- **Purpose:** the sliding tip of a steel lock rod. It rides up behind a painted door frame and draws one corner of an enclosure's door onto its foam seal.
- **Rod:** 8 mm round. Its end and axis are the datum.
- **Frame, across the rod:** its inside face is 5.5 mm from the axis with the door drawn in, and 3.4 mm before the seal is squeezed.
- **Frame, along the rod:** locked, its edge is 7 mm back from the rod's end and is rounded over the first 2.4 mm. The box's end wall is 12.8 mm ahead.
- **Unlocked:** the rod draws back 28.3 mm. The frame's edge is then 21.3 mm ahead of the rod's end and must be clear. The rod's guide is 8.8 mm back from it.
- **Load:** 65 N from the frame, while sliding and at rest.
- **Fitting:** from the rod's end, once the rod is through its guide.
- **Number:** 40,000 a year.

Steel on paint would scrape the frame bare, so the tip is acetal, which slides easily. It is injection moulded and simply pressed on.

The point starts 6 mm across. Its 3 mm radius slips behind the frame with 0.4 mm to spare while the seal is still free. It then widens by 2.4 mm in radius over 13 mm of length, enough for the 2.1 mm of squeeze.

The last 6 mm, at the mouth, is 11 mm across and carries the load when locked. It lies wholly over the steel rod, so the 65 N squeezes a 1.5 mm wall and doesn't bend the plastic point.

The socket is 7.9 mm wide, a 0.1 mm press on the rod, with a chamfer to start it. It ends at a ledge 8 mm deep, which stops the rod and leaves the mouth 0.8 mm clear of the guide when unlocked.

The point is hollow, so walls stay between 1.1 and 1.9 mm. The outside tapers from the mouth, so the cap leaves a plain two-part mould.

CAD program (CadQuery, mm):

```python
"""Rod cap. Pressed on the rod; its point rides up behind the frame.

z = 0 is the cap's mouth and the point is up; the rod's end, the brief's datum, lies at z = 8.
"""

import cadquery as cq

SHOE_T = 1.5
ROD_D = 8
CAP_L = 19
CAP_SOCKET = 8
POINT_D = 6
POINT_L = 13


def turned(profile):
    """A round piece from its half section (radius, height)."""
    return cq.Workplane("XZ").polyline(profile).close().revolve(360, (0, 0, 0), (0, 1, 0))


r, bore, tip = ROD_D / 2 + SHOE_T, (ROD_D - 0.1) / 2, POINT_D / 2

result = turned([(bore + 0.4, 0), (r, 0), (r - 0.06, CAP_L - POINT_L), (tip, CAP_L), (0, CAP_L), (0, CAP_L - SHOE_T), (tip - SHOE_T, CAP_L - SHOE_T),
               (bore - 0.8, CAP_SOCKET), (bore, CAP_SOCKET), (bore, 0.8)])
```
